One pin serves two places in our grab: seven tine hinges and the suspension. That is 240 a year, in dust and rain.

Lengths count from the outer face on the head side.

- Plates: 70 mm bores, from 0 to 55 and from 275 to 330. Allow a few millimetres for welding.
- Hinge: bronze bushes of 70 mm bore run at 59 to 129 and 201 to 271; grease must enter between them.
- Suspension: a sleeve turns on the pin, with its grease groove at 133.
- Head: lies in a collar with an 81 mm round pocket, 12 mm deep, flattened at 36.5 mm from the axis.
- Far end: an 86 mm keeper plate with two 13.5 mm holes, 40 mm apart.
- Grease nipple: M16 × 1.5, at the head.

Worst load: 410 kN across the hinge. The pin must come out by hand tools.

Taken from the middle of a plate to the middle of a bush, half the load acts on a 66.5 mm lever: 205 kN × 66.5 mm = 13.6 kN m. On a 70 mm pin that is about 405 MPa, too much for plain structural steel. Heat-treated 42CrMo4 carries it, and its surface can be induction hardened and ground against the bushes.

The shank is 69.9 mm, so it slides out. It is 333.5 mm long under the head, which leaves 3.5 mm for plate and weld tolerances. A tapered end helps it find the second plate.

The 80 mm head has a flat at 36 mm that stops it turning in its collar. Two M12 threads in the far end hold the keeper plate.

Grease runs down a 14.5 mm bore and leaves through a 6 mm hole at 133 mm. That point lies on the sleeve's groove and also between the hinge's bushes, so one pin fits both places.

The model, in CadQuery:

```python
"""Hinge pin."""

import cadquery as cq

LUG_IN = 110
LUG_T = 55
LUG_OUT = LUG_IN + LUG_T
HINGE_PIN = dict(d=70, grip=2 * LUG_OUT, head=80, flat=36, head_t=12, collar=104, plate=86, plate_t=10, screw=12, screw_l=30, spread=40, grease=133, end_play=3.5)
PIN_PLAY, GREASE_HOLE, NIPPLE_THREAD = 0.1, 6, (16, 1.5)


def half_section(*points):
    """A turned piece's outline (radius, z), ready to revolve about Z."""
    return cq.Workplane("XZ").polyline(points).close()


def pin_profile(pin):
    r, head, end = (pin["d"] - PIN_PLAY) / 2, pin["head"] / 2, pin["grip"] + pin["end_play"]
    return [(head - 1, -pin["head_t"]), (head, 1 - pin["head_t"]), (head, 0), (r - 0.5, 0), (r - 0.5, 3), (r, 3), (r, end - 4), (r - 1.5, end)]


def grease_way(pin):
    return NIPPLE_THREAD[0] - NIPPLE_THREAD[1], pin["head_t"] + pin["grease"] + GREASE_HOLE


pin = HINGE_PIN

end, (way, deep) = pin["grip"] + pin["end_play"], grease_way(pin)
head_face = cq.Workplane("XY", origin=(0, 0, -pin["head_t"]))
screws = [(0, pin["spread"] / 2), (0, -pin["spread"] / 2)]

piece = (
    half_section((0, -pin["head_t"]), *pin_profile(pin), (0, end))
    .revolve(360, (0, 0, 0), (0, 1, 0))
    .cut(
        head_face.center(-pin["flat"] - pin["d"] / 2, 0)
        .rect(pin["d"], pin["head"])
        .extrude(pin["head_t"])
    )
    .cut(head_face.circle(way / 2).extrude(deep))
    .cut(head_face.circle(NIPPLE_THREAD[0] / 2).extrude(12))
    .cut(cq.Workplane("YZ", origin=(0, 0, pin["grease"])).circle(GREASE_HOLE / 2).extrude(-pin["d"]))
    .copyWorkplane(cq.Workplane("XY", origin=(0, 0, end)))
    .pushPoints(screws)
    .hole(pin["screw"], 2 * pin["screw"])
    .pushPoints(screws)
    .hole(0.85 * pin["screw"], 2.5 * pin["screw"])
)

result = piece
```
